The metal box of a pole-mounted 12 kV breaker must be earthed through a cable lug on its rear wall. This part gives the lug's bolt its thread.

- The wall is 3 mm stainless 304 sheet. It must not be pierced here, as the box is protected to IP54.
- The bolt is a stainless M12 x 20. Under its head lie a plain washer, 24 mm across, and a split washer, each 2.5 mm thick.
- The lug has a 13 mm hole and needs a bare metal face. The bolt must also tighten fully before any lug is fitted.
- Salty coastal air; the joint must still open after years outdoors.
- We build 1,500 breakers a year, with one such point each.

A 3 mm wall is too thin for an M12 thread, and a hole through it would let water in. So the thread stands outside, in a boss welded on the unbroken wall.

Its length follows from the bolt. With both washers and no lug, 20 - 5 = 15 mm of the bolt enter. The boss is 16 mm long, so the tip stops 1 mm before the wall. In a boss of 14 mm it would press on the sheet and leave the washers loose.

It is 28 mm across. After the 0.5 mm chamfer the end face measures 27 mm, and the 24 mm washer lies wholly on it. Round the thread 8 mm of steel remain.

Stainless 304 matches the wall for welding and needs no paint, so the lug finds bare metal. The boss is turned from bar and tapped right through before it is welded on.

The boss alone doesn't ensure that the joint still opens after years. Bolt and thread are both stainless, and such a pair can gall and seize when dry, even before the lug is tight. So the bolt's thread is coated with anti-seize paste for stainless steel before it first goes in, and again whenever a lug is fitted. The paste is kept off the face under the lug, which has to stay bare metal.

CAD program (build123d, mm):

```python
"""Earth boss."""

from build123d import *

EARTH_BOLT = 12
CUT = Mode.SUBTRACT
ON_FLOOR = (Align.CENTER, Align.CENTER, Align.MIN)


def rod(d, z0, z1, mode=Mode.ADD):
    with Locations((0, 0, min(z0, z1))):
        Cylinder(d / 2, abs(z1 - z0), align=ON_FLOOR, mode=mode)


def bore(d, z0, z1):
    rod(d, z0, z1, CUT)


def break_ends(part, size=0.5):
    """Chamfers the outer rims at both ends of a turned piece."""
    rims = part.edges().filter_by(GeomType.CIRCLE).group_by(Axis.Z)
    chamfer([row.sort_by(SortBy.RADIUS)[-1] for row in (rims[0], rims[-1])], size)


outside = 28
inside = EARTH_BOLT  # tapped; the bolt goes in with anti-seize paste, as both are stainless
length = 16
edge = 0.5

with BuildPart() as part:
    rod(outside, 0, length)
    break_ends(part, edge)
    bore(inside, 0, length)

result = part.part
```
